The upper run of our carrier's rubber track sags between sprocket and idler, and would rub on the steel frame. Give it something to run on.

The frame's top is 5 mm plate; take it and the track's middle plane as datum. When taut, the track's two guide ridges pass 17 above it. Their crests lie between 17 and 24 to each side of the middle. Along the frame there are 296 mm free between a cover and the idler's slot, and across it 73.

The upper run weighs 8.4 kg and moves at 1.1 m/s, either way, with wet grit on it. The part wears and will be replaced on site. Two per carrier.

The load is small: 82 N on two crests 7 wide and 280 long is about 0.02 MPa. Wear by grit decides, so I choose HDPE, which slides on rubber without grease and doesn't rust.

The strip is 280 x 60 x 16. Its top lies 1 mm under the taut ridges, so it carries the track only when it sags. The width of 60 covers both crests. Both ends have 6 mm ramps, since the track runs both ways.

Three M5 screws, 100 apart, hold it to the frame. Their counterbores are 10 deep, so head and washer lie 4 mm below the surface. The crests pass 12 mm beside the washers, so they wear two grooves and never meet the screws. Under them steel comes only at the frame, when all 16 mm are worn through; the strip must be replaced before that.

It is sawn from strip, and ramps and holes are milled in one set-up. At 240 a year a mould wouldn't pay.

CAD program (build123d, mm):

```python
"""Track slide."""

from build123d import *

SLIDE_L = 280
SLIDE_W = 60
SLIDE_T = 16
SLIDE_PITCH = 100
SLIDE_RAMP, SLIDE_HOLE = 6, (5.5, 12, 10)  # hole, counterbore and its depth
UP = (Align.CENTER, Align.CENTER, Align.MIN)

with BuildPart() as slide:
    Box(SLIDE_L, SLIDE_W, SLIDE_T, align=UP)
    chamfer(slide.edges().filter_by(Axis.Y).group_by(Axis.Z)[-1], SLIDE_RAMP)
    with Locations((0, 0, SLIDE_T)), GridLocations(SLIDE_PITCH, 0, 3, 1):
        CounterBoreHole(SLIDE_HOLE[0] / 2, SLIDE_HOLE[1] / 2, SLIDE_HOLE[2])

result = slide.part
```
